- Upper part of a foot for a standing, child-sized robot. It covers the foot, steadies the leg's metal post and carries the shin shell.
- Datum: post axis; z from the table; toes at -y.
- Post: 20 x 20 mm, standing on a steel plate at z = 10.
- Sole: flat seat at z = 10 inside a rim with corners (±31, -148), (±55, -118), (±49, 68), (±40, 78), plus 0.3 mm play. Four M3 screws come up at x = ±29, y = -88 and 46, and reach 5 mm above the seat.
- Shin: rests at z = 97, with a 30.6 mm square socket 3 mm deep round the post and two M3 screws at y = ±29. Its hem is at z = 53, with a front arch 110 wide and 40 high. Inside, it is free from x = -55 to 47 and y = -70 to 70, save in the corners, which are cut off by up to 24 mm.
- Load: a child's pull tilts the post by up to 28 N m.
- Indoors; 10 a year.

Ten a year, with a hollow inside and bosses that rise from the sole to the roof, suit sintered PA12: it needs neither a mould nor supports.

The foot is a shell, open below and mostly 3 mm thick; the roofs of toe and heel are 4 mm, and the front of the instep, from y = -118 to -96, is solid, up to 12 mm thick. A broad toe and heel fill the sole's rim, a sloping instep passes under the shin's arch, and a 54 x 76 mm ankle block rises inside the shin to z = 97.

On top stands a 30 mm square collar, 3 mm high, which centres the shin. The post passes a 20.6 mm hole through collar and roof, 6 mm deep in all. If this hole held the whole 28 N m, the post would press on it with 28 / 0.087 = 320 N, or 2.7 MPa on 20 x 6 mm, which nylon bears easily.

The sole's screws enter brass inserts in 9 mm bosses. These run up to the roof and prop it. Two more inserts in the ankle take the shin's screws.

The model, in CadQuery:

```python
"""Foot."""

import math
import cadquery as cq

WALL = 3
FIT = 0.3  # play a side round the post
INSERT_D = 4
INSERT_HOLE_L = 8
BOSS_D = 9
POST_W = 20
COLLAR_W, COLLAR_H = 30, 3  # square spigot round the post, between two shells
PLATE_Z = 6
PLATE_T = 4
FOOT_Z = PLATE_Z + PLATE_T
FOOT_ROWS = [(FOOT_Z, [(31, -148), (55, -118), (49, 68), (40, 78)]), (39, [(45, -130), (52, -119), (47, 62), (38, 72)]), (51, [(39, -119), (43, -108), (39, 56), (32, 64)])]
INSTEP_ROWS = [(-118, 38, 34, 52), (-110, 39, 35, 56), (-99, 39, 35, 57), (-96, 42, 37, 59), (-64, 46, 39, 75), (-42, 44, 37, 80), (44, 37, 32, 80)]  # y, half width below and on top, height
INSTEP_Z, FOOT_BOSS_TOPS = 46, (60, 49)  # the second: of the screw bosses under toe and heel
ANKLE, ANKLE_Z = (54, 76), 97  # block inside the shin
SOLE_FIX_X, SOLE_FIX_YS = 29, (-88, 46)
STACK_PITCH = 29  # screws before and behind the post, staggered for the driver


def both_sides(half):
    """A symmetric outline from the corners of its +x half."""
    return [*half, *((-x, y) for x, y in reversed(half))]


def inset(points, d):
    """The corners of an outline, moved so that each side lies d further in."""
    turn = math.copysign(1, sum(a[0] * b[1] - a[1] * b[0] for a, b in zip(points, points[1:] + points[:1])))
    moved = []
    for a, b, c in zip(points[-1:] + points[:-1], points, points[1:] + points[:1]):
        u = (cq.Vector(*b) - cq.Vector(*a)).normalized()
        v = (cq.Vector(*c) - cq.Vector(*b)).normalized()
        k = turn * d / (1 + u.dot(v))
        moved.append((b[0] - k * (u.y + v.y), b[1] + k * (u.x + v.x)))
    return moved


def loft(sections):
    """A ruled solid through polygons, each a list of points in space."""
    wires = [cq.Wire.makePolygon([cq.Vector(*p) for p in points], close=True) for points in sections]
    return cq.Workplane(obj=cq.Solid.makeLoft(wires, True))


def instep(rows, wall, z):
    sections = []
    for y, low, top, high in rows:
        half = [(low - wall, z), (low - wall, high - 5 - wall / 2), (top - wall / 2, high - wall)]
        sections.append([(u, y, v) for u, v in both_sides(half)])
    return loft(sections)


def block(dx, dy, z0, z1):
    """A block round the z axis."""
    return cq.Workplane("XY", origin=(0, 0, z0)).box(dx, dy, z1 - z0, centered=(True, True, False))


def rods(points, d, z0, z1):
    """Upright bosses or bores."""
    return cq.Workplane("XY", origin=(0, 0, z0)).pushPoints(points).circle(d / 2).extrude(z1 - z0)


# Outside
foot = (
    loft([[(x, y, z) for x, y in both_sides(half)] for z, half in FOOT_ROWS])
    .union(instep(INSTEP_ROWS, 0, INSTEP_Z - 4))
    .union(block(*ANKLE, INSTEP_Z, ANKLE_Z).edges("|Z").fillet(6))
)

# Room inside
foot = (
    foot.cut(loft([[(x, y, min(z, INSTEP_Z + 1)) for x, y in inset(both_sides(half), WALL)] for z, half in FOOT_ROWS]))
    .cut(instep([*INSTEP_ROWS[3:-1], (INSTEP_ROWS[-1][0] - WALL, *INSTEP_ROWS[-1][1:])], WALL, INSTEP_Z - 6))
    .cut(block(ANKLE[0] - 2 * WALL, ANKLE[1] - 2 * WALL, INSTEP_Z - 6, ANKLE_Z - WALL).edges("|Z").fillet(6 - WALL))
)

# Bosses and inserts for the sole
for y, top in zip(SOLE_FIX_YS, FOOT_BOSS_TOPS):
    points = [(-SOLE_FIX_X, y), (SOLE_FIX_X, y)]
    foot = foot.union(rods(points, BOSS_D, FOOT_Z, top))
    foot = foot.cut(rods(points, INSERT_D, FOOT_Z, FOOT_Z + INSERT_HOLE_L))

# Spigot and inserts for the shell above
stack_points = [(0, -STACK_PITCH), (0, STACK_PITCH)]
foot = (
    foot.union(block(COLLAR_W, COLLAR_W, ANKLE_Z, ANKLE_Z + COLLAR_H).faces(">Z").edges().chamfer(1))
    .union(rods(stack_points, BOSS_D, ANKLE_Z - INSERT_HOLE_L - 2, ANKLE_Z))
    .cut(rods(stack_points, INSERT_D, ANKLE_Z - INSERT_HOLE_L, ANKLE_Z))
    .cut(block(POST_W + 2 * FIT, POST_W + 2 * FIT, ANKLE_Z - 2 * WALL, ANKLE_Z + COLLAR_H))
)

result = foot
```
